A satellite receiver with a compass stands on a thin mast above a drone's top deck. This part holds the mast upright and stops it from turning, since a turned compass sends the craft off course. Quantity: 500 a year.

Datum: the mast's axis at the deck's upper face, +y to the rear. The deck is 1.6 mm thick, with 2.7 mm holes at (-7, 0), (7, 0) and (0, 7) for M2.5 x 6 screws from below.

The mast is a carbon tube, 4 mm outside, 2 mm inside and 70 mm long. Its lower end should stand 11 mm above the deck. It has a 1.55 mm hole through its rear wall, 4 mm above that end, for a 1.5 x 4 mm pin.

The receiver's load is about 1 N sideways, 92 mm above the deck. Nothing magnetic may be used here. Outdoor use.

Aluminium 6061 is non-magnetic and takes threads, and this is a round part, so I turn it from bar. The three screw holes and the pin's hole are then drilled in one jig, because their angle to each other sets the compass.

The flange is 21 mm across and 4.5 mm thick. The screws come 4.4 mm through the deck, so they use nearly all of it and don't stand out on top.

A post of 8 mm rises to 22 mm, with a 1 mm radius at its root. Its bore is 4.1 mm wide and 11 mm deep. The floor sets the mast's height, and the 0.05 mm gap all round is for adhesive. At 1 N the post sees under 2 MPa, so grip length sets its size.

The pin's hole, 1.55 mm, goes through the rear wall 15 mm above the deck, in line with the hole in the mast. Three screws in an uneven pattern allow only one heading.

The part in build123d (millimetres):

```python
"""Mast foot."""

from build123d import *

MAST_D = 4
FOOT_D, FOOT_T, FOOT_POST_D, FOOT_H, FOOT_SCREWS, MAST_GRIP = 21, 4.5, 8, 22, 14, 11
FOOT_PATTERN = [(-FOOT_SCREWS / 2, 0), (FOOT_SCREWS / 2, 0), (0, FOOT_SCREWS / 2)]  # it fits one way only
MAST_PIN_HOLE = 1.55
MAST_PIN_AT = 4
ABOVE = (Align.CENTER, Align.CENTER, Align.MIN)


def half_section(*points):
    """A closed outline of (radius, z) to revolve about Z; a point with a third number is reached by an arc of that radius."""
    with BuildSketch(Plane.XZ) as section:
        with BuildLine():
            for a, b in zip(points, points[1:] + points[:1]):
                RadiusArc(a[:2], b[:2], b[2]) if len(b) == 3 else Line(a[:2], b[:2])
        make_face()
    return section.sketch


def pin_place(z):
    """On the mast's axis, with Z to the rear."""
    return Pos(0, 0, z) * Rot(-90, 0, 0)


FOOT_PIN_Z = FOOT_H - MAST_GRIP + MAST_PIN_AT


def foot_section():
    bore, post = MAST_D / 2 + 0.05, FOOT_POST_D / 2
    return ((0, 0), (FOOT_D / 2, 0), (FOOT_D / 2, FOOT_T - 0.5), (FOOT_D / 2 - 0.5, FOOT_T), (post + 1, FOOT_T), (post, FOOT_T + 1, 1), (post, FOOT_H - 1),
            (post - 1, FOOT_H), (bore + 0.3, FOOT_H), (bore, FOOT_H - 0.3), (bore, FOOT_H - MAST_GRIP), (0, FOOT_H - MAST_GRIP))


with BuildPart() as foot:
    revolve(half_section(*foot_section()), Axis.Z)
    with Locations(*FOOT_PATTERN):
        Cylinder(1.25, FOOT_T, align=ABOVE, mode=Mode.SUBTRACT)
    with Locations(pin_place(FOOT_PIN_Z)):
        Cylinder(MAST_PIN_HOLE / 2, FOOT_POST_D, align=ABOVE, mode=Mode.SUBTRACT)

result = foot.part
```
